A plastic tube support turns on a steel post and must not come off when the tool is carried or turned upside down. The cap closes the post's end.

- Post: 12 mm diameter, with a 6 mm hole 8 mm deep in its flat end. The hole's mouth is rounded by 0.3 mm.
- Support: its bore is 12.6 mm wide at the top. There it opens to a 14.6 mm recess, whose ledge comes up against the cap. With the support down on the post's foot, the ledge lies 0.3 mm below the post's end. The support's top stands at least 3.5 mm above the post's end, and the cap must stay below it.
- The support keeps turning freely under the cap.
- No tube force reaches the cap, only the support's weight and knocks.
- Fitted once, at the bench, with a hand press; never removed.
- Damp sites. Four per tool, so 16,000 a year.

Since the cap only retains, a soft cold-heading steel (C10C) is enough. It is headed in two blows, knurled and blackened, which suits 16,000 a year. Blackening alone hardly keeps rust off on damp sites, so the caps must be oiled after it.

The head is 14 mm across. It clears the recess by 0.3 mm all round and covers 0.7 mm of the ledge. At 2 mm thick, with a rounded upper edge, it stays at least 1.5 mm below the support's top.

A press fit needs no thread and no tool on site. The knurled stem is 6.08 mm in the 6 mm hole. It is 7 mm long, so the head seats on the post before the stem reaches the bottom. The last millimetre of the stem tapers by 0.3 mm a side to start it straight.

CAD program (CadQuery, mm):

```python
"""Post cap. Its head bears on z = 0."""

import cadquery as cq

CAP_D, CAP_T = 14, 2
STEM_D = 6.08
STEM_L = 7
ROOT_R, UNDER_R, TOP_R = 0.2, 0.3, 0.5

result = (
    cq.Workplane("XZ")
    .moveTo(0, -STEM_L)
    .lineTo(STEM_D / 2 - 0.3, -STEM_L)
    .lineTo(STEM_D / 2, 1 - STEM_L)
    .lineTo(STEM_D / 2, -ROOT_R)
    .tangentArcPoint((STEM_D / 2 + ROOT_R, 0), relative=False)
    .lineTo(CAP_D / 2 - UNDER_R, 0)
    .tangentArcPoint((CAP_D / 2, UNDER_R), relative=False)
    .lineTo(CAP_D / 2, CAP_T - TOP_R)
    .tangentArcPoint((CAP_D / 2 - TOP_R, CAP_T), relative=False)
    .lineTo(0, CAP_T)
    .close()
    .revolve(360, (0, 0, 0), (0, 1, 0))
)
```
